Turret of a 5 kg six-axis arm: turns on the base, carries the shoulder. 1,200 a year, indoors. Datum: vertical axis, base top z = 0, x forward.

- Below: reducer ring Ø142 seats at z = 15, twelve M5 on Ø132. Above it, a sliding 50×65×7 bearing and a pressed Ø40 cable tube ending at z = 32.
- Shoulder axis, along y: x = 88, z = 131. Bearings' outer faces at y = ±49: 80×110×16 with seal 90×110×7 on +y, 65×90×13 with seal 75×100×7 on −y.
- Gear ring Ø85 seats at y = 19, sixteen M4 on Ø75. Both circles start half a pitch off x.
- The arm turns past y = ±57.5; its bridge passes 62.5 from the shoulder axis.
- M8 stops: underneath at x = 87; at (48, 52, 62) facing +y.
- Cable bracket: two M4 at (−28, ±13, 34), reached through an 84 × 66 lid.
- Peak torque: 216 N m vertical, 204 shoulder.

The shape is a drum under a leaning neck under a crosswise barrel, and it must be hollow for the cables. One A356 casting round a sand core gives that, and a gravity die suits 1,200 a year.

The barrel is R60, and 0.6 mm more in the middle from its draft, which leaves 1.9 mm to the arm's bridge and still over 4 mm of wall outside the Ø110 bearing. Its ends are milled at y = ±56, 1.5 mm from the arm. A Ø82 relief behind the smaller bearing keeps the casting off its inner ring.

The drum is only R79, so a lug in front reaches x = 95 to hold the stop screw at 87. A separate post carries the shoulder's stop.

Inside, a boss rises from the floor to grip the cable tube. The back is cut to a flat, 34° from level, where the lid sits and a key reaches the bracket's screws. A rib on the floor keeps 3 mm of wall over the reducer's grease passage.

CAD program (FreeCAD, mm):

```python
"""Turret. Heights here count from the base's underside, so the brief's z = 0 is at 199. S is the vertical axis, L the shoulder's."""

import FreeCAD as App
import Part
from FreeCAD import Vector
import math

SHOULDER_X = 88
SHOULDER_Z = 330
SEAT = 0.02
SLIDING_SEAT = 0.02  # onto the seat of the 50x65x7 bearing (H7), which slides in on its shaft
LEAD, STOCK, DRAFT, WALL = 0.5, 2, 1.2, 5  # lead-in chamfer; machining stock, draft and wall of the castings
PITCH = {2.5: 0.45, 3: 0.5, 4: 0.7, 5: 0.8, 6: 1, 8: 1.25, 10: 1, 12: 1}  # 10 and 12 are fine threads
CORE = {2.5: 2.05, 3: 2.5, 4: 3.3, 5: 4.2, 6: 5, 8: 6.8, 10: 9, 12: 11}
GREASE_D = 3  # passages from the grease plugs into the reducers
BRACKET_BOLT_X = -28
BRACKET_BOLT_Y = 13
NECK_R = 79
STOP_R = 87
S_TOP = 214
S_D = 142
S_OUT_PCD = 132
S_INLET_Z = 218
S_INLET_R = 56
TUBE_D = 40
TUBE_TOP = 231
TURRET_PAD_Z = 233
DRUM_Z, DRUM_TOP, FLOOR_TOP, INLET_WALL = 200, 230, 221, 3
SHOULDER_R, BARREL_HALF = 60, 56
NECK_ROWS = [(224, -77, 77, 77, 2), (232, -77, 78, 72, 2.1), (241, -77, 83, 60, 2.6), (251, -76, 88, 51, 3.2), (264, -70, 95, 46, 3.8),
             (282, -50, 103, 44, 4), (302, -18, 109, 43, 4), (326, 32, 113, 42, 4)]  # height, back, front, half width, fullness
SLOPE_X, SLOPE_Z, SLOPE_ANGLE = -24, 286, 34  # flat on the turret's back
LID_L = 84
LID_W = 66
LID_LAP = 11
LUG_HALF, LUG_X, LUG_NOSE, LUG_ANGLE = 28, 95, 213, 45
EAR_X = 61
EAR_Z = 52
POST_ANGLE, POST_Y = 160.5, 52  # a screw on the arm meets the one in this post when the arm has leant forward 151 degrees
SEAL_Y = 49
CUP_Y = 51
RELIEF_D = 82  # behind a 65x90 bearing, so that the shoulder touches its outer ring only
X, Y, Z = Vector(1, 0, 0), Vector(0, 1, 0), Vector(0, 0, 1)


class Joint:
    """Seal and bearing of one side of the shoulder or elbow."""
    def __init__(self, seal, outside, width):
        self.seal, self.outside, self.width = seal, outside, width


class Gearset:
    """A cup-type strain-wave set: circular spline and its screws, flexspline cup."""
    def __init__(self, d, pcd, m, cup, length):
        self.d, self.pcd, self.m, self.cup, self.length = d, pcd, m, cup, length


LARGE, SMALL = Joint(110, 110, 16), Joint(100, 90, 13)
L_SET = Gearset(85, 75, 4, 64, 32)


def pos(x=0, y=0, z=0):
    return App.Placement(Vector(x, y, z), App.Rotation())


def turn(axis, angle):
    return App.Placement(Vector(), App.Rotation(axis, angle))


def placed(shape, at):
    return shape.transformed(at.toMatrix())


def toward(way, x=0, y=0, z=0):
    """A place at (x, y, z) whose own z points that way."""
    x_dir = Vector(0, way.x, 0) if abs(way.x) == 1 else X
    return App.Placement(Vector(x, y, z), App.Rotation(x_dir, way.cross(x_dir), way, "ZXY"))


def side(s, y=0, x=0, z=0):
    """A place on side s of a link, y from its middle, looking outward."""
    return toward(Vector(0, s, 0), x, s * y, z)


def front(x=0, y=0, z=0):
    return toward(Vector(1, 0, 0), x, y, z)


def under(z=0, x=0, y=0):
    return toward(Vector(0, 0, -1), x, y, z)


def up(z):
    return pos(0, 0, z)


def polar(r, angle):
    return r * math.cos(math.radians(angle)), r * math.sin(math.radians(angle))


def ring(at, pcd, count, start=0):
    """Places evenly round a bolt circle."""
    return [at * pos(*polar(pcd / 2, start + 360 * k / count)) for k in range(count)]


def corners(at, a, b):
    return [at * pos(i * a, j * b) for i, j in ((1, 1), (-1, 1), (-1, -1), (1, -1))]


def raised(places, height):
    return [p * up(height) for p in places]


def spun(points):
    """The solid of revolution about z through (radius, z)."""
    profile = Part.makePolygon([Vector(r, 0, z) for r, z in points + points[:1]])
    solid = Part.Face(profile).revolve(Vector(), Z, 360)
    if solid.Volume < 0:
        solid.reverse()
    return solid


def rod(at, d, z0, z1, d1=None):
    """A round or tapered plug along the z of a place."""
    return placed(spun([(0, z0), (d / 2, z0), ((d1 or d) / 2, z1), (0, z1)]), at)


def block(x0, x1, y0, y1, z0, z1):
    return Part.makeBox(x1 - x0, y1 - y0, z1 - z0, Vector(x0, y0, z0))


def flat(at, size, height):
    """A face or pocket milled down to a place: a rounded rectangle (w, h, r)."""
    w, h, r = size
    if 2 * r >= max(w, h):
        solid = Part.makeCylinder(r, height)
    else:
        solid = block(-w / 2, w / 2, -h / 2, h / 2, 0, height)
        solid = solid.makeFillet(r, [e for e in solid.Edges if abs(e.CenterOfMass.z - height / 2) < 0.01])
    return placed(solid, at)


FIT = "fit"


def bore(at, top, steps):
    """A stepped seat sunk from z = top: (diameter, down to z) or (diameter, down to z, FIT). Fits have a lead-in."""
    points, z0 = [(0, top)], top
    for d, z1, *fit in steps:
        points += [(d / 2 + LEAD, z0), (d / 2, z0 - LEAD)] if fit else [(d / 2, z0)]
        points.append((d / 2, z1))
        z0 = z1
    return placed(spun(points + [(0, z0)]), at)


def holes(at, d, depth, through=False, m=0, thread=0, sink=(), above=0, point=140):
    """Drilled holes, each sunk along -z of its place; tapped to thread with m, or counterbored (diameter, depth)."""
    wide, deep = sink or (m, thread)
    points = [(0, above)] + ([(wide / 2, above), (wide / 2, -deep)] if wide else [])
    if deep < depth:
        points += [(d / 2, -deep if wide else above), (d / 2, -depth)]
    tip = 0 if through else d / 2 / math.tan(math.radians(point / 2))
    hole = spun(points + [(0, -depth - tip)])
    return [placed(hole, p) for p in at]


def tapped(at, m, engaged, above=0):
    """Blind threads for screws that go in so far."""
    thread = round(engaged + 1.6 * PITCH[m], 1)
    return holes(at, CORE[m], round(thread + 1.7 * PITCH[m], 1), m=m, thread=thread, above=above)


def tapped_through(at, m, depth, above=0):
    return holes(at, CORE[m], depth, True, m, depth, above=above)


def spot_faces(seats, d, depth):
    """Flat-bottomed recesses whose floors lie at the places."""
    return holes(raised(seats, depth), 0, depth, True, sink=(d, depth))


def grease_ports(at, m, depth, above=1):
    """Passages whose mouths are tapped for a plug."""
    return holes(at, CORE[m], depth, m=m, thread=m + 2.5, above=above, point=118)


def bracket_screws(at):
    return [at * pos(BRACKET_BOLT_X, s * BRACKET_BOLT_Y) for s in (1, -1)]


def spline(points, start, end):
    """A cubic through 13 points, one unit of parameter apart, with the given end derivatives."""
    poles = [points[0], points[0] + start / 3, *points[1:-1], points[-1] - end / 3, points[-1]]
    for _ in range(40):
        poles[2] = (points[1] * 12 - poles[1] * 3 - poles[3] * 2) / 7
        for k in range(3, 12):
            poles[k] = (points[k - 1] * 6 - poles[k - 1] - poles[k + 1]) / 4
        poles[12] = (points[11] * 12 - poles[13] * 3 - poles[11] * 2) / 7
    curve = Part.BSplineCurve()
    curve.buildFromPolesMultsKnots(poles, [4] + [1] * 11 + [4], [float(k) for k in range(13)], False, 3)
    return curve.toShape()


def section(z, x0, x1, half, n):
    """A level outline from x0 to x1; n is 2 for an ellipse and 4 for a full one. Both halves lean in from y = 0 by the draft."""
    mid, long, lean, edges = (x0 + x1) / 2, (x1 - x0) / 2, half * math.tan(math.radians(DRAFT)) * min(n - 2, 1) * 1.5, []
    for wide in (half, -half):
        turns = [k * math.pi / 400 for k in range(401)]
        rise = [abs(math.sin(t)) ** (2 / n) if 0 < k < 400 else 0 for k, t in enumerate(turns)]
        fine = [Vector(mid + (long - lean * r) * math.copysign(abs(math.cos(t)) ** (2 / n), math.cos(t)), wide * r, z) for t, r in zip(turns, rise)]
        run = [0]
        for a, b in zip(fine, fine[1:]):
            run.append(run[-1] + (b - a).Length)
        points, i = [fine[0]], 0
        for k in range(1, 12):
            s = run[-1] * k / 12
            while run[i + 1] <= s:
                i += 1
            points.append(fine[i] + (fine[i + 1] - fine[i]) * ((s - run[i]) / (run[i + 1] - run[i])))
        points.append(fine[-1])
        ways = [Vector(-lean, way * wide, 0).normalize() * (run[-1] / 12) for way in (1, -1)]
        edges.append(spline(points, *ways))
    return Part.Wire(edges)


def flowing(rows, count=16):
    """A smooth solid through level sections, evened out on curves that pass through the rows and never overshoot them."""
    steps = [math.hypot(b[0] - a[0], max(abs(v - u) for u, v in zip(a[1:4], b[1:4]))) for a, b in zip(rows, rows[1:])]
    rates = [[(v - u) / h for u, v in zip(a, b)] for a, b, h in zip(rows, rows[1:], steps)]
    slopes = [rates[0], *([2 * p * q / (p + q) if p * q > 0 else 0 for p, q in zip(a, b)] for a, b in zip(rates, rates[1:])), rates[-1]]
    wires = []
    for i in range(count):
        s, k = i * sum(steps) / (count - 1), 0
        while k < len(steps) - 1 and s > steps[k]:
            s, k = s - steps[k], k + 1
        t, h = s / steps[k], steps[k]
        wires.append(section(*[(1 + 2 * t) * (1 - t) ** 2 * a + t * (1 - t) ** 2 * h * p + t * t * (3 - 2 * t) * b + t * t * (t - 1) * h * q
                               for a, b, p, q in zip(rows[k], rows[k + 1], slopes[k], slopes[k + 1])]))
    return Part.makeLoft(wires, True, False, False, 8)


def lean(length):
    """What the draft amounts to over a length."""
    return length * math.tan(math.radians(DRAFT))


SHOULDER = pos(SHOULDER_X, 0, SHOULDER_Z)
SLOPE = pos(SLOPE_X, 0, SLOPE_Z) * turn(Y, -SLOPE_ANGLE)
LID_WINDOW = (LID_L - 2 * LID_LAP, LID_W - 2 * LID_LAP, 8)
LID_SCREWS = corners(pos(), LID_L / 2 - 6, LID_W / 2 - 6)
S_OUT_SCREWS = ring(under(S_TOP), S_OUT_PCD, 12, 15)
L_INLET, L_VENT = [SHOULDER * turn(Y, a) * front(SHOULDER_R, y) for a, y in ((200, 27.5), (247.5, 15))]
S_INLET_TURN = turn(Z, 120)
S_INLET = S_INLET_TURN * front(NECK_R, 0, S_INLET_Z)
TURRET_PAD, TURRET_EARTH = up(TURRET_PAD_Z), pos(-41, 0, TURRET_PAD_Z)  # under the lid
TURRET_STOP = under(DRUM_Z, STOP_R)
TURRET_POST = SHOULDER * turn(Y, POST_ANGLE) * side(1, POST_Y, EAR_X, EAR_Z)
LUG_FACE = pos(LUG_X, 0, LUG_NOSE) * turn(Y, LUG_ANGLE)


def spline_screws(gears):
    return ring(side(1, CUP_Y - gears.length), gears.pcd, 16, 11.25)


def bearing_bore(at, joint, *more):
    """Seal seat and bearing seat in one end of a barrel."""
    seal = [(joint.seal, SEAL_Y, FIT)] if joint.seal > joint.outside else []
    return bore(at, BARREL_HALF, [*seal, (joint.outside - SEAT, SEAL_Y - joint.width, FIT), *more])


def barrel(at, r):
    """A joint's barrel with stock on its ends and draft from the middle."""
    end, drop = BARREL_HALF + STOCK, lean(BARREL_HALF + STOCK) / 2
    return placed(spun([(0, -end), (r - drop, -end), (r + drop, 0), (r - drop, end), (0, end)]), at * side(1))


def lug_outline(y):
    """The lug's outline at y, drawn in by the draft."""
    d = lean(abs(y))
    nose = d * math.tan(math.radians(22.5))
    low, high = DRUM_Z - STOCK + d, LUG_NOSE + 19 - d
    points = [(60 + d, low), (LUG_X - d, low), (LUG_X - d, LUG_NOSE - nose), (LUG_X - 19 - nose, high), (60 + d, high)]
    return Part.makePolygon([Vector(x, y, z) for x, z in points + points[:1]])


def turret_skin():
    drum = Part.makeCylinder(NECK_R, DRUM_TOP - DRUM_Z + STOCK, Vector(0, 0, DRUM_Z - STOCK))
    drum = drum.makeFillet(4, [e for e in drum.Edges if e.CenterOfMass.z > DRUM_TOP - 0.01])
    skin = drum.fuse(flowing(NECK_ROWS))
    for s in (1, -1):
        skin = skin.cut(placed(block(-90, 90, -70, 70, STOCK + 0.8, 40), SLOPE * turn(X, s * DRAFT)))
    skin = skin.fuse(barrel(SHOULDER, SHOULDER_R))
    skin = skin.fuse(rod(TURRET_POST, 19, -10, STOCK, 17))
    # the lug that carries the S stop screw
    for s in (1, -1):
        skin = skin.fuse(Part.makeLoft([lug_outline(0), lug_outline(-s * LUG_HALF)], True, True))
    return skin.removeSplitter()


def turret_room():
    wall_y = CUP_Y - L_SET.length - 12
    room = flowing([(FLOOR_TOP, -57, 57, 57, 2), (232, -60, 62, 55, 2.2), (243, -68, 74, 47, 2.8), (254, -68, 81, 41, 3.3), (266, -61, 87, 39, 3.6),
                    (282, -42, 94, 37, 4), (302, -8, 101, 36, 4), (321, 34, 106, 36, 4)])
    room = room.cut([placed(block(-90, 90, -70, 70, -7, 40), SLOPE), rod(pos(), 74, FLOOR_TOP - 1, TUBE_TOP, 68)])
    room = room.cut([rod(SHOULDER * side(1), 2 * SHOULDER_R - 2, wall_y, 70), rod(SHOULDER * side(-1), 2 * SHOULDER_R - 2, 32, 70)])
    room = room.fuse(rod(SHOULDER * side(1), 2 * (SHOULDER_R - WALL), -32, wall_y)).removeSplitter()
    # pad for the cable bracket and the earth screw
    z0, height, earth_x = FLOOR_TOP - 1, TURRET_PAD_Z - FLOOR_TOP + 1, TURRET_EARTH.Base.x
    pad = flat(pos(BRACKET_BOLT_X, 0, z0), (14, 2 * BRACKET_BOLT_Y + 14, 5), height)
    pad = pad.fuse([block(earth_x, BRACKET_BOLT_X, -6, 6, z0, z0 + height), Part.makeCylinder(6, height, Vector(earth_x, 0, z0))])
    room = room.cut(pad.removeSplitter())
    # a rib on the floor covers the end of the S grease inlet
    return room.cut(rod(S_INLET, CORE[5] + 2 * INLET_WALL, S_INLET_R - NECK_R - 2 * INLET_WALL, 0))


TURRET_CUTS = [
    [flat(under(DRUM_Z, 8), (190, 170, 5), 6)],
    [bore(under(), -DRUM_Z, [(S_D, -S_TOP, FIT), (65 + SLIDING_SEAT, -S_TOP - 7, FIT), (59, -S_TOP - 9), (TUBE_D, -TUBE_TOP - 1, FIT)])],
    tapped(S_OUT_SCREWS, 5, 9),
    tapped([TURRET_STOP], 8, 10),
    [flat(SHOULDER * side(1, BARREL_HALF), (124, 124, 62), 4)],
    [bearing_bore(SHOULDER * side(1), LARGE, (104, CUP_Y - L_SET.length + 3), (L_SET.d, CUP_Y - L_SET.length, FIT), (L_SET.cup + 2, CUP_Y - L_SET.length - 5))],
    tapped([SHOULDER * p for p in spline_screws(L_SET)], L_SET.m, 7),
    spot_faces([TURRET_POST], 20, STOCK + 1),
    tapped_through([TURRET_POST], 8, 15),
    [flat(SHOULDER * side(-1, BARREL_HALF), (124, 124, 62), 4)],
    [bearing_bore(SHOULDER * side(-1), SMALL, (RELIEF_D, 31))],
    [flat(SLOPE, (LID_L + 4, LID_W + 4, 8), STOCK + 1)],
    [flat(SLOPE * up(-8), LID_WINDOW, 8)],
    tapped_through([SLOPE * p for p in LID_SCREWS], 4, 9),
]
TURRET_DRILLED = [
    tapped_through([L_INLET], 6, 9, above=1),
    grease_ports([L_VENT], 5, SHOULDER_R - L_SET.cup / 2),
    grease_ports([S_INLET], 5, NECK_R - S_INLET_R + 1),
    holes([S_INLET_TURN * under(S_TOP, S_INLET_R)], GREASE_D, S_INLET_Z - S_TOP),
    tapped(bracket_screws(TURRET_PAD) + [TURRET_EARTH], 4, 6, above=1),
    tapped([LUG_FACE * pos(-11, s * 14) for s in (1, -1)], 4, 5, above=1),
]


def make_turret():
    turret = turret_skin().cut(turret_room())
    for solids in TURRET_CUTS + TURRET_DRILLED:
        turret = turret.cut(solids)
    return turret


result = make_turret()
Part.show(result)
```
